Each bookcase shelf is carried along its front and rear edges by a member between two posts, and this is that member. The posts are 720 mm apart and have mortises 10.2 mm thick, 20.2 mm high and 23 mm deep; their centre is the datum. The shelf board is 18 mm thick and 288 mm wide, with its top 15 mm above the datum. Its edge stands 15 mm from the datum at the front of the case and 17 mm at the rear, and an 8 × 8 mm tongue runs along its underside, 700 mm long. Board and members bend together under 300 N of books, evenly spread, and may sag 1.5 mm after years of creep. Opposite, the front post's face or the back boards lie 15 mm from the datum, and books need the space from 20 mm below it. There are eight in a case, 2400 a year.

With 2400 a year, one simple section for front and rear pays, so I choose a plain teak bar, 30 × 30 mm, planed, crosscut, tenoned and grooved. It reaches the front post's face or the back boards, and the shelf's top.

The size comes from sag. The board gives 140,000 mm⁴ and two bars add about 134,000. At 10,000 MPa the shelf sags 5 × 300 × 720³ / (384 × 10,000 × 274,000) = 0.53 mm, and about twice that after creep. The board alone would reach about 2 mm.

The groove is 8.2 mm high and 9 mm deep, and leaves 12 mm of wood below it to carry the tongue. At the rear the tongue enters 6 mm and can still grow. The tenons are 10 × 20 × 22 mm; each carries only a quarter of the load, 75 N. The long edges are rounded to 1.5 mm, as hands and books pass over them.

CAD program (CadQuery, mm):

```python
"""Shelf rail."""

import cadquery as cq

WIDTH = 820
POST_W, SHELF_RAIL_H = 50, 30
RAIL_T = 30
EASE = 1.5  # radius on the edges of posts and rails
FIT = 0.2  # play of a glued joint
TENON_T, TENON_L = 10, 22
SHELF_TENON = 20
BOARD_T = 18
TONGUE = 8
BOARD_GROOVE = TONGUE + 1
OPENING = WIDTH - 2 * POST_W
GROOVE_DROP = BOARD_T - (TONGUE + FIT) / 2  # from a rail's top to the middle of its groove


def rail(length, height, tenon):
    """Tenoned at both ends."""
    return (
        cq.Workplane("XY")
        .box(length, RAIL_T, height)
        .edges("|X")
        .fillet(EASE)
        .union(cq.Workplane("XY").box(length + 2 * TENON_L, TENON_T, tenon))
    )


height = SHELF_RAIL_H
tenon = SHELF_TENON

groove = (
    cq.Workplane("XY")
    .box(OPENING, BOARD_GROOVE, TONGUE + FIT)
    .translate((0, (RAIL_T - BOARD_GROOVE) / 2, height / 2 - GROOVE_DROP))
)

result = rail(OPENING, height, tenon).cut(groove)
```
